- Holds a safety scanner, depth camera and circuit board behind a robot's front cover. Datum: middle plane x = 0, floor z = 0, robot's centre y = 0, front negative.
- Stands on a plate at z = 30 with M4 threads at (±55, −242) and (±55, −217).
- Scanner, 0.8 kg: back face at y = −266, underside z = 127, M5 threads at x = ±25, z = 162. Its plugs, within x = ±28, z = 133 to 145, point rearward; their leads cross sideways at z = 139.
- The scanning plane, 192 high, may rise at most 8 mm over 1,170 mm.
- Camera: underside z = 280.5, M3 threads at x = ±22.5, y = −335; needs ±2 mm of fore-and-aft setting.
- Board behind the scanner: M3 fixings at x = ±45.5, z = 194.5 and 255.5.
- Room: x ±110, y −346 to −165. Ahead of y = −268 the bumper's fixings fill it up to z = 52.
- 60 a year.

8 mm in 1,170 mm is 0.39°, tighter than I would trust a single press-brake bend to hold. A plain L-bracket would put its bend error straight into the scanning plane. So the upright web stands on two cheeks folded rearward, and each cheek has a foot folded inward. An error in those bends moves the cheeks sideways but doesn't pitch the scanner; the laser-cut profile sets that angle.

The part is one piece of 3 mm 304, laser-cut and bent five times, with the board's M3 threads tapped in the web. The web is 160 mm wide. The cheeks reach 61 mm back and stop at z = 125, under the scanner's leads. The feet are 35 × 47 mm, with 4.5 mm holes.

A shelf folded forward at the top carries the camera on two slots, 4 mm between end centres, which give the ±2 mm. A 64 × 20 mm window lets the scanner's plugs through. Two more windows lighten the web; the board covers the upper one. The bracket is passivated.

The model, in FreeCAD:

```python
"""Sensor bracket."""

import math

import FreeCAD as App
import Part
from FreeCAD import Vector

X, Y, Z = Vector(1, 0, 0), Vector(0, 1, 0), Vector(0, 0, 1)
BOTH = (1, -1)  # left then right, or rear then front
ENDS = (-1, 1)  # front then rear
CLEAR = {3: 3.4, 4: 4.5, 5: 5.5, 6: 6.6, 8: 9.0}
HALF_L = 350
COVER_T = 1.5
SCAN_SLOT_H = 40
SCAN_Z = 192
REAR_SCAN_Z = 128
CAMERA_Z = 293
CAMERA_SIZE = (90, 25, 25)
FLOOR_Z = 26
FLOOR_T = 4
FLOOR_TOP = FLOOR_Z + FLOOR_T
BRACKET_T = 3
BRACKET_W = 160
BRACKET_Y = -266
BRACKET_FOOT = -205
BRACKET_SCREWS = [(s * 55, y) for y in (-242, -217) for s in BOTH]
BRACKET_WINDOWS = ((80, (110, 64)), (225, (70, 50)))
BRACKET_CHEEK_TOP = 125  # under the scanner's leads
BRACKET_FOOT_SIZE = (35, 47)
CAMERA_SCREW_X = 22.5
CAMERA_SLOT = 4  # sets the camera's gap to the cover
CAMERA_Y = -HALF_L + COVER_T + 1 + CAMERA_SIZE[1] / 2
SAFETY_BODY = 45
SAFETY_ZS = [z - SCAN_SLOT_H / 2 - SAFETY_BODY for z in (SCAN_Z, REAR_SCAN_Z)]
SAFETY_SCREWS = [(s * 25, 35) for s in BOTH]
SAFETY_PLUGS, SAFETY_PLUG_Z = (-22, 0, 22), 12
BOARD_INSET = 4.5
SIGNAL_SIZE = (100, 70)
SIGNAL_Z = 225


def holes(spots, way, d, depth):
    return [Part.makeCylinder(d / 2, depth, Vector(*spot), way) for spot in spots]


def corners(size, inset):
    return [(s * (size[0] / 2 - inset), e * (size[1] / 2 - inset)) for e in ENDS for s in BOTH]


def folded(middle, length, out, up, t, run, height):
    """A sheet with one square bend of inner radius t. middle lies on the outer corner; the sheet runs out to it, and then rises along up."""
    axis = out.cross(up)
    start = Vector(*middle) - axis * (length / 2)

    def at(u, v):
        return start + out * u + up * v

    def bend(r):
        """The middle of the bend's arc of radius r."""
        return at(-2 * t + r * math.sqrt(0.5), 2 * t - r * math.sqrt(0.5))

    section = Part.Wire([
        Part.LineSegment(at(-run, 0), at(-2 * t, 0)).toShape(),
        Part.Arc(at(-2 * t, 0), bend(2 * t), at(0, 2 * t)).toShape(),
        Part.LineSegment(at(0, 2 * t), at(0, height)).toShape(),
        Part.LineSegment(at(0, height), at(-t, height)).toShape(),
        Part.LineSegment(at(-t, height), at(-t, 2 * t)).toShape(),
        Part.Arc(at(-t, 2 * t), bend(t), at(-2 * t, t)).toShape(),
        Part.LineSegment(at(-2 * t, t), at(-run, t)).toShape(),
        Part.LineSegment(at(-run, t), at(-run, 0)).toShape(),
    ])
    return Part.Face(section).extrude(axis * length)


def flange(middle, length, out, up, t, height):
    """A flange on the edge of a sheet. middle lies on the outer corner; the sheet runs out to it, and the flange rises along up."""
    return folded(middle, length, out, up, t, 3 * t, height)


def window(z, size, r):
    """A cutter for a round-cornered window in the web, with its middle at z."""
    w, h = size
    box = Part.makeBox(w, BRACKET_T, h, Vector(-w / 2, BRACKET_Y, z - h / 2))
    return box.makeFillet(r, [e for e in box.Edges if e.BoundBox.YLength > BRACKET_T / 2])


def slot(x, y, z, length, d, depth):
    """A cutter for a slot along y, with length between its end centres."""
    r, a, b = d / 2, y - length / 2, y + length / 2
    outline = Part.Wire([
        Part.LineSegment(Vector(x + r, a, z), Vector(x + r, b, z)).toShape(),
        Part.Arc(Vector(x + r, b, z), Vector(x, b + r, z), Vector(x - r, b, z)).toShape(),
        Part.LineSegment(Vector(x - r, b, z), Vector(x - r, a, z)).toShape(),
        Part.Arc(Vector(x - r, a, z), Vector(x, a - r, z), Vector(x + r, a, z)).toShape(),
    ])
    return Part.Face(outline).extrude(Z * depth)


def scanner_seat(z, foot_screws):
    """A bracket's holes for its foot, and for a safety scanner whose underside lies at z."""
    return [
        *holes([(x, y, FLOOR_TOP) for x, y in foot_screws], Z, CLEAR[4], BRACKET_T),
        *holes([(x, BRACKET_Y, z + v) for x, v in SAFETY_SCREWS], Y, CLEAR[5], BRACKET_T),
        window(z + SAFETY_PLUG_Z, (2 * SAFETY_PLUGS[-1] + 20, 20), 6),
    ]


def make_sensor_bracket():
    """Stands on two cheeks, which brace the web and keep the scanner level whatever the bends' angles."""
    top, low = CAMERA_Z - CAMERA_SIZE[2] / 2, FLOOR_TOP + 3 * BRACKET_T
    foot_w, foot_l = BRACKET_FOOT_SIZE
    rear = BRACKET_Y + BRACKET_T
    web = folded((0, rear, top), BRACKET_W, Y, Z * -1, BRACKET_T, rear - (CAMERA_Y - 10), top - low)
    reliefs, flanges = [], []
    for s in BOTH:
        # room for the cheek's bend, and a relief above it
        corner = Vector(s * (BRACKET_W / 2 - 1.5 * BRACKET_T) - 1.5 * BRACKET_T, BRACKET_Y, low)
        reliefs.append(Part.makeBox(3 * BRACKET_T, BRACKET_T, BRACKET_CHEEK_TOP + 1.5 * BRACKET_T - low, corner))
        flanges.append(flange((s * BRACKET_W / 2, BRACKET_Y, (low + BRACKET_CHEEK_TOP) / 2), BRACKET_CHEEK_TOP - low, X * s, Y, BRACKET_T, BRACKET_FOOT - BRACKET_Y))
        flanges.append(flange((s * BRACKET_W / 2, BRACKET_FOOT - foot_l / 2, FLOOR_TOP), foot_l, Z * -1, X * -s, BRACKET_T, foot_w))
    part = web.cut(reliefs).multiFuse(flanges).removeSplitter()

    cutters = scanner_seat(SAFETY_ZS[0], BRACKET_SCREWS)
    cutters += [window(z, size, 10) for z, size in BRACKET_WINDOWS]
    cutters += holes([(x, BRACKET_Y, SIGNAL_Z + z) for x, z in corners(SIGNAL_SIZE, BOARD_INSET)], Y, 3, BRACKET_T)
    cutters += [slot(s * CAMERA_SCREW_X, CAMERA_Y, top - BRACKET_T, CAMERA_SLOT, CLEAR[3], BRACKET_T) for s in BOTH]
    return part.cut(cutters).removeSplitter()


result = make_sensor_bracket()
Part.show(result)
```
